We need a cross shaft that swings a camera lift's two arms, 200 a year. Take the centre plane as datum; both sides are alike unless I say so.

Bearings of 15 x 24 x 5 sit at 44 to 49 mm, and rubber seal lips run on 15 mm between 49 and 57. Outside, in sewage, the arms lie from 62 to 68.35 mm. They have 11 mm square holes with 1.6 mm corner radii, one side of the square along the arm, and must be clamped on without play. Inside sits a lever with a 17 mm bore and a 5 mm key, reaching from 27 mm on the right to 16 on the left. A sensor ring, also 17 mm bore, is centred at 22 on the left. The arms stand 61 degrees forward of the lever's keyway.

Torque is 20 N m, 36 at the peak, and one arm may have to take it all.

The seal lips decide the material: the journals must be hard and must not rust, so it is 420 stainless, turned, milled, hardened and ground. One 15 mm diameter serves bearing and seal on each side. The 17 mm middle forms the shoulders at 44 mm that the bearings stand against.

The ends are turned to 13.5 mm and milled to a 10.97 mm square, set at 61 degrees to the keyway. The turned corners let the bearings slide on over them, and let the square into the arms: at 14 mm its edges would foul the 1.6 mm corner radii of the holes by 0.05 mm. 13.5 mm leaves 0.015 mm free there, as on the flats. With all 36 N m in one square the shear stress is about 130 MPa.

Each end stops at 68.15 mm, 0.2 short of the arm's face, so a screw and washer in its M5 thread clamp the arm and not the shaft. The keyway is 36 mm long, from 23 on the right to 13 on the left, within the lever.

CAD program (OpenSCAD, mm):

```openscad
// Lift shaft.

$fn = 96;
eps = 0.01;

PITCH = 0.8;  // M5, ISO 261 coarse
DECK_W = 88;
LINK_X = 62;
LINK_T = 6.35;
LINK_SQUARE = 11;
LIFT_SHAFT_D = 17;
LIFT_BEARING = 15;  // bore of a 6802
LEVER_MIDDLE = 29;

// A blind thread, down from z = 0; its tap drill goes two pitches deeper.
module tap(m, depth, pitch) {
    translate([0, 0, -depth])
        cylinder(d = m, h = depth + eps);
    translate([0, 0, -depth - 2 * pitch])
        cylinder(d = m - pitch, h = depth + 2 * pitch + eps);
}

KEY = [5, 3];  // DIN 6885: width, depth in the shaft

module shaft_keyway(d, z, length) {
    translate([d / 2 - KEY[1], 0, z])
        rotate([0, 90, 0])
            linear_extrude(KEY[0])
                hull()
                    for (side = [-1, 1])
                        translate([side * (length - KEY[0]) / 2, 0])
                            circle(d = KEY[0]);
}

// A flat on a shaft, d / 2 from its axis.
module flat(d, z0, z1, angle = 0) {
    rotate([0, 0, angle])
        translate([d / 2, -LIFT_SHAFT_D / 2, z0])
            cube([LIFT_SHAFT_D, LIFT_SHAFT_D, z1 - z0]);
}

LINK_OUT = LINK_X + LINK_T;
SQUARE_END = LINK_OUT - 0.2;  // so that the end screw clamps the link
SQUARE_D = 13.5;  // the square's edges clear the 1.6 corner radii of the links' holes
CHAMFER = 0.4;
LIFT_SHAFT_HALF = [
    [(LIFT_SHAFT_D - 0.02) / 2, DECK_W / 2],
    [LIFT_BEARING / 2, DECK_W / 2],
    [LIFT_BEARING / 2, LINK_X - CHAMFER],
    [LIFT_BEARING / 2 - CHAMFER, LINK_X],
    [SQUARE_D / 2, LINK_X],
    [SQUARE_D / 2, SQUARE_END - CHAMFER],
    [SQUARE_D / 2 - CHAMFER, SQUARE_END],
    [0, SQUARE_END]
];
LIFT_SHAFT_SECTION = concat(
    [for (i = [len(LIFT_SHAFT_HALF) - 1 : -1 : 0]) [LIFT_SHAFT_HALF[i][0], -LIFT_SHAFT_HALF[i][1]]],
    LIFT_SHAFT_HALF
);
LEVER_KEY = [-5, 36];  // middle and length
LEVER_TURN = 90 - LEVER_MIDDLE;  // from the keyway to the links

difference() {
    rotate_extrude()
        polygon(LIFT_SHAFT_SECTION);
    for (end = [0, 1])
        mirror([0, 0, end]) {
            for (angle = [LEVER_TURN : 90 : 359])
                flat(LINK_SQUARE - 0.03, LINK_X, LINK_OUT, angle);
            translate([0, 0, SQUARE_END])
                tap(5, 11, PITCH);
        }
    shaft_keyway(LIFT_SHAFT_D, LEVER_KEY[0], LEVER_KEY[1]);
}
```
